A small deck behind the wing of a drone carries its radio, video computer and receiver, 146 g together. Positions in mm, x from the centreline and y aft.

- It spans two bulkheads, each 3 thick, centred on y 152 and 305. Each has two slots 14.2 x 3.2 at x ±18.
- Radio: 40 x 66, centred at (-24, 215), M3 screws at y 178 and 252.
- Video computer: 44 x 70, centred at (25, 228), M3 screws at y 189 and 267.
- Receiver: 30 x 20 at (-24, 282), stuck down.
- Both screwed units must come out from above, with no hand under the deck.
- Hull walls stand more than 85 from the centreline.
- Landing shock of 3 g, so about 4.3 N.
- 40 a year.

With 4.3 N spread over a 150 mm span, stiffness for the screws matters more than strength. A flat plate of 3 mm birch plywood does it, and laser cutting gives outline and holes in one pass without tooling.

Four tabs, 14 mm wide and 3 mm long, enter the bulkheads' slots with 0.1 mm on each side. They place the deck before it is bonded, and end flush with the bulkheads' far faces.

The plate is 104 mm wide. The two units reach from x -44 to 47, so both lie fully on it. Its front corners taper to 92 mm.

As nobody can hold a nut underneath, the four screw holes are 4.2 mm, for pronged T-nuts pressed in from below before the deck goes in.

The model, in FreeCAD:

```python
"""Rear floor."""

import FreeCAD as App
import Part
from FreeCAD import Vector

SIDES = (1, -1)
PLY = 3
WING_FRAME_Y, WAIST_FRAME_Y = 152, 305  # y of each bulkhead
FLOOR_HALF = 52
FLOOR_TAB = (18, 14)
RADIO = (40, 66, 18, -24, 215)
COMPUTER = (44, 70, 22, 25, 228)
T_NUT = (4.2, 2.8, 10, 0.8)  # hole and length of its barrel, diameter and thickness of its flange


def ears(unit):
    """Where the two screws of a boxed unit stand on its floor."""
    width, length, _, x, y = unit
    return [(x + s * (width / 2 + 4), y) if width > length else (x, y + s * (length / 2 + 4)) for s in SIDES]


def tabs(y, side):
    """Outline of the two tabs on the rear (side 1) or front (side -1) edge."""
    half = side * FLOOR_TAB[1] / 2
    points = []
    for x in (side * FLOOR_TAB[0], -side * FLOOR_TAB[0]):
        points += [(x + half, y), (x + half, y + side * PLY), (x - half, y + side * PLY), (x - half, y)]
    return points


def floor_face(y0, y1, nose_half):
    y0, y1 = y0 + PLY / 2, y1 - PLY / 2
    points = [(-nose_half, y0), *tabs(y0, -1), (nose_half, y0), (FLOOR_HALF, y0 + 32),
              (FLOOR_HALF, y1), *tabs(y1, 1), (-FLOOR_HALF, y1), (-FLOOR_HALF, y0 + 32)]
    points.append(points[0])
    return Part.Face(Part.makePolygon([Vector(x, y, 0) for x, y in points]))


plate = floor_face(WING_FRAME_Y, WAIST_FRAME_Y, FLOOR_HALF - 6).extrude(Vector(0, 0, PLY))
for x, y in ears(RADIO) + ears(COMPUTER):
    plate = plate.cut(Part.makeCylinder(T_NUT[0] / 2, PLY + 2, Vector(x, y, -1)))

result = plate
Part.show(result)
```
